- Non-return valve of a small oil damper. Oil must enter the chamber freely from above and be shut in when the piston rises.
- It works in a round recess 11.5 mm across and 0.7 mm high. The floor is the rim of an 11 mm cylinder, cut away over about a third of the way round.
- The roof is a flat bronze face, 11.3 mm across, with four 1.5 mm ports on a radius of 4.2 mm.
- A 4.96 mm rod slides through the middle.
- Pressure from below: up to 240 bar.
- It opens and shuts at every step, for 3 million steps.
- One per damper, 1,000 dampers a year.

A loose flat ring does this job without a spring: incoming oil pushes it down and trapped oil lifts it against the ports. I laser cut it from 0.3 mm stainless spring steel, which is hard and flat as supplied. The cut leaves a burr that would hold the ring off the ports, so both faces are then stoned flat.

It is 11.35 mm outside, so it rests on the cylinder's rim yet moves freely in the recess. The 6.2 mm hole lets oil pass round the rod and still leaves 0.35 mm of cover inside the ports.

The ring lifts 0.4 mm. The gap at its inner edge is then π × 6.2 × 0.4 = 7.8 mm², a little more than the ports' 7.1 mm², so it doesn't throttle the flow. Across a port, 240 bar bends the plate to 190 MPa at most, even if its edge is free to tilt, which is low for this steel.

CAD program (CadQuery, mm):

```python
"""Valve plate."""

import cadquery as cq

PLATE_D = 11.35
PLATE_BORE = 6.2
PLATE_T = 0.3

result = cq.Workplane("XY").circle(PLATE_D / 2).circle(PLATE_BORE / 2).extrude(PLATE_T)
```
